We need the cushion for a small ride-on seat. It is glued to a flat wooden board and covered with 1 mm leather, which is stretched over it and fixed below.

The board's centre is zero. Its sides are straight, 85 mm from the centreline. The front edge bows from 73 mm ahead at the sides to 113 mm ahead in the middle; the back edge bows from 107 to 113 mm behind. Corners have 6 mm radii. Four domed bolt heads, 13 mm wide and 3 mm high, stand on the board at 56 mm ahead and 66 mm behind, 60 mm to each side.

A child of up to 25 kg sits on it, and the proof load is 500 N. The springs below are stiff, so the softness must come from here. Seat height leaves 80 mm above the board. Make 300 a year.

As the springs hardly give, the pad has to be thick where the child sits and thin where the leather turns down. It is a foam dome, 35 mm high in the middle, that starts from the board's full outline.

The sides rise steeply at first and then round over: at 20 mm the section is still 74% of the outline, at 29 mm it is 52%. That gives a broad crown and leaves no step at the edge to show through the leather. The peak lies 20 mm ahead of the board's centre.

Every section is smaller than the one below it, so the pad leaves a simple press mould straight upward, without undercuts. The base is flat for gluing. It has no pockets for the bolt heads, since the foam yields over their 3 mm.

The part in CadQuery (millimetres):

```python
"""Seat pad; x runs backward from the board's centre, and z up from the underside of the 9 mm board."""

import cadquery as cq

SEAT_FRONT, SEAT_SHOULDER_X, SEAT_CORNER_X, SEAT_BACK = -113, -73, 107, 113
SEAT_HALF, SEAT_CORNER_R = 85, 6
BOARD_T = 9
PAD_PEAK_X = -20
PAD_ROWS = [(0, 1), (10, 0.9), (20, 0.74), (29, 0.52), (33.5, 0.27), (35, 0.08)]  # height, share of the outline


def seat_outline():
    outline = (
        cq.Workplane("XY")
        .moveTo(SEAT_SHOULDER_X, SEAT_HALF)
        .threePointArc((SEAT_FRONT, 0), (SEAT_SHOULDER_X, -SEAT_HALF))
        .lineTo(SEAT_CORNER_X, -SEAT_HALF)
        .threePointArc((SEAT_BACK, 0), (SEAT_CORNER_X, SEAT_HALF))
        .close()
        .val()
    )
    return outline.fillet2D(SEAT_CORNER_R, outline.Vertices())


# the outline shrinks towards the peak of the pad
plan = seat_outline().translate(cq.Vector(-PAD_PEAK_X, 0, 0))
rows = [plan.scale(share).translate(cq.Vector(PAD_PEAK_X, 0, BOARD_T + z)) for z, share in PAD_ROWS]

result = cq.Workplane(obj=cq.Solid.makeLoft(rows))
```
